Each of 200,000 optical modules a year carries its type, serial number and laser class on one face. That face slides into a metal cage with about 0.2 mm of clearance, again and again.

The place for the marking is a recess in the nickel-plated housing, 11.4 x 36.6 mm, with corners of 1.1 mm radius and 0.15 mm deep. Measured from the housing's stop face, its middle is 27.6 mm to the rear, on the centre line. The marking must stay readable at 0 to 70 °C, must not catch on the cage, and is put on last, after the module has been programmed.

Because the serial number is known only after programming, the marking is a printed self-adhesive film and not part of the housing. Polyester stands the heat and the rubbing.

With its adhesive the film is 0.1 mm thick, so it lies 0.05 mm below the housing's face and the cage's edge passes over it. It measures 10.8 x 36.0 mm, which leaves 0.3 mm all round for placing it. The corners are rounded by 0.8 mm, parallel to the recess, since square ones lift first. It is cut on a rule die.

The part in CadQuery (millimetres):

```python
"""Label, drawn about its own middle, which lies 27.6 behind the housing's stop face; z = 0 is the printed face."""

import cadquery as cq

LABEL_W = 10.8
LABEL_L = 36.0
LABEL_T = 0.1
LABEL_R = 0.8

label = (
    cq.Workplane("XY")
    .rect(LABEL_W, LABEL_L)
    .extrude(LABEL_T)
    .edges("|Z")
    .fillet(LABEL_R)
)

result = label
```
